This pinion sits on a servo motor's shaft and starts the gear train, at up to 30,400 rpm and 19.1 mN m at stall. The shaft's end is Ø0.97 and 2.5 mm long above a shoulder, with a flat 0.385 mm from its axis. The mating wheel has 53 teeth, module 0.3 and shift -0.6; its axis is 9.15 mm away, and its 1 mm face lies from 1.4 to 2.4 above the shoulder. The pinion turns in a Ø4.1 hole whose roof is 2.8 above the shoulder. The shop's finest hob is module 0.3. Plan for 3,000 a year.

Centres of 9.15 mm at module 0.3 take 61 teeth, which leaves eight for the pinion. Unshifted, eight teeth would be undercut; a shift of +0.6 lowers the limit to 17 x 0.4 = 6.8 teeth. It also raises the root to Ø2.01, so 0.5 mm of steel remains round the shaft hole.

The tooth force is 19.1/1.2 = 16 N on a face of only 1 mm, at high speed. That presses too hard for brass, so the pinion is 16MnCr5, turned, drilled, broached, hobbed and case-hardened.

The broached hole is Ø1 with a flat 0.4 mm from the axis. The flat takes the torque, and the 0.015 mm gap all round holds retaining compound, which keeps the pinion on without a press force on the motor's bearings. It uses the shaft's full 2.5 mm. The tip, trimmed to Ø3.24, clears the hole round it by 0.43 mm.

The part in build123d (millimetres):

```python
"""Motor pinion."""

import math
from collections import namedtuple
from build123d import *

Gear = namedtuple("Gear", "module teeth shift backlash trim", defaults=(0,))
SHIFT = 0.6
PRESSURE_ANGLE = 20
BACKLASH = 0.02
MOTOR_PINION = Gear(0.3, 8, SHIFT, BACKLASH, 0.12)
MOTOR_PINION_L = 2.5
ROTOR_STUB = 1
ROTOR_FLAT = 0.4


def polar(radius, degrees):
    return radius * math.cos(math.radians(degrees)), radius * math.sin(math.radians(degrees))


def tip_d(gear):
    return gear.module * (gear.teeth + 2 + 2 * gear.shift) - gear.trim


def root_d(gear):
    return gear.module * (gear.teeth - 2.5 + 2 * gear.shift)


def flank(gear, outer, thinning):
    """Radius and half tooth angle where the round root ends, and at three places along the involute."""
    alpha, pitch = math.radians(PRESSURE_ANGLE), gear.module * gear.teeth / 2
    base, inner = pitch * math.cos(alpha), root_d(gear) / 2 + 0.25 * gear.module
    thickness = gear.module * (math.pi / 2 + 2 * gear.shift * math.tan(alpha)) - thinning
    involute = lambda a: math.tan(a) - a
    half = lambda r: math.degrees(thickness / (2 * pitch) + involute(alpha) - involute(math.acos(min(1, base / r))))
    start = max(base, inner + 0.1 * gear.module)
    return [(r, half(r)) for r in (inner, start, (start + outer) / 2, outer)]


def teeth(gear):
    """The outline of a spur gear, with a tooth on +X."""
    places, step = flank(gear, tip_d(gear) / 2, gear.backlash), 360 / gear.teeth
    (form, foot), (tip, _) = places[0], places[-1]
    rise, fall = [polar(r, -half) for r, half in places], [polar(r, half) for r, half in places[::-1]]
    with BuildLine() as tooth:
        Line(*rise[:2])
        ThreePointArc(*rise[1:])
        RadiusArc(rise[-1], fall[0], -tip)
        ThreePointArc(*fall[:3])
        Line(*fall[2:])
        ThreePointArc(fall[-1], polar(root_d(gear) / 2, step / 2), polar(form, step - foot))
    with BuildSketch() as outline:
        make_face([edge.rotate(Axis.Z, k * step) for k in range(gear.teeth) for edge in tooth.edges()])
    return outline.sketch


def rotor_stub(play=0):
    """The hole for the end of the motor's shaft. The shaft's flat drives the pinion, which retaining compound keeps on."""
    with BuildSketch() as outline:
        Circle((ROTOR_STUB - play) / 2)
        split(bisect_by=Plane.YZ.offset(ROTOR_FLAT - play / 2), keep=Keep.BOTTOM)
    return outline.sketch


with BuildPart() as piece:
    extrude(teeth(MOTOR_PINION), MOTOR_PINION_L)
    extrude(rotor_stub(), MOTOR_PINION_L, mode=Mode.SUBTRACT)

result = piece.part
```
